Spilled coffee must not get past the hatch in the top of our delivery robot, because circuit boards lie right below. Design the seal.

All positions are from the hatch's centre, in mm.
- Hatch: a flat steel plate, 292 × 385 and 1.5 thick.
- It closes on a flat steel frame whose inner opening is 261 × 354. With the hatch flush, the gap between them is 0.5 mm.
- Four M3 screws pull it down at (±135, ±183).
- The hatch also has spare holes that customers may leave empty: 3.4 mm at (139, −157), (139, −102) and (139, 25), and 5.5 mm at (127, −12). They must be tight too.
- A cable gland's nut under the hatch reaches y = 153.

The hatch is opened often during development, and the seal should stay with it. 300 a year.

The gap is only 0.5 mm, so the seal is a thin sheet: closed-cell foam, 0.8 mm thick, squeezed by 0.3 mm where the hatch lies flush. Self-adhesive foam stays on the hatch when it is lifted. It is cut from sheet as one closed frame, so there are no butt joints to leak.

The outside matches the hatch, 292 × 385 mm. The frame under it overlaps by only 15.5 mm, which would be enough for the seam alone. But the 5.5 mm spare hole reaches in to x = 124, beyond the steel frame's edge at 130.5. I therefore make the foam 25 mm wide; its inner edge lies at x = 121 and covers that hole with 3 mm to spare. The foam has no openings at the spare holes, so it shuts all four from below.

Only the screws get holes, 3.6 mm. The inner corners have a 10 mm radius, and the inner edge at y = 167.5 clears the gland's nut.

Four screws alone cannot keep the hatch flush. Even soft foam pushes back with about 0.03 N/mm² at this squeeze, or 0.47 N per mm of edge. Over the 366 mm between screws, that would bow half the hatch's width by 5 × 0.47 × 366⁴ / (384 × 210 000 × 41) = 13 mm, so the hatch would rise until the 0.3 mm squeeze is gone from the middle of the sides. The foam therefore has holes for ten more M3 screws, at (±135, 0), (±135, ±92) and (±45, ±183), all at least 7 mm clear of the spare holes. At the same places I ask the hatch's designer for ten 3.6 mm holes, countersunk like those at the corners, and the frame's designer for ten M3 threads; the seam is tight only once both have them. Opening the hatch then means undoing fourteen screws. At 92 mm spacing, an edge strip 46 mm wide bows by at most 0.16 mm, and the foam stays squeezed all round.

The part in build123d (millimetres):

```python
"""Hatch gasket. Closed-cell foam, stuck under the hatch: it keeps spills out of the seam and shuts the spare holes from below"""

from build123d import *

SIDES = (1, -1)  # right (+x), left; the nose points to -y


def corners(x, y):
    """The four points (+-x, +-y)."""
    return [(a * x, b * y) for a in SIDES for b in (-1, 1)]


HATCH_W = 292
HATCH_L = 385
# At most 92 apart, so that the foam cannot lift the thin hatch between them
HATCH_SCREWS = corners(135, 183) + corners(135, 92) + corners(45, 183) + [(s * 135, 0) for s in SIDES]
HATCH_SCREW_HOLE = 3.6
GASKET_T = 0.8
GASKET_W = 25
CUT = Mode.SUBTRACT


def level(z):
    """The plane (x, y) at z; it extrudes up."""
    return Plane.XY.offset(z)


def rects(plane, w, h, at=((0, 0),), r=0):
    with BuildSketch(plane) as s:
        with Locations(*at):
            RectangleRounded(w, h, r) if r else Rectangle(w, h)
    return s.sketch


with BuildPart() as p:
    extrude(rects(level(0), HATCH_W, HATCH_L, r=1), GASKET_T)
    extrude(rects(level(0), HATCH_W - 2 * GASKET_W, HATCH_L - 2 * GASKET_W, r=10), GASKET_T, mode=CUT)
    with Locations(*HATCH_SCREWS):
        Hole(HATCH_SCREW_HOLE / 2)

result = p.part
```
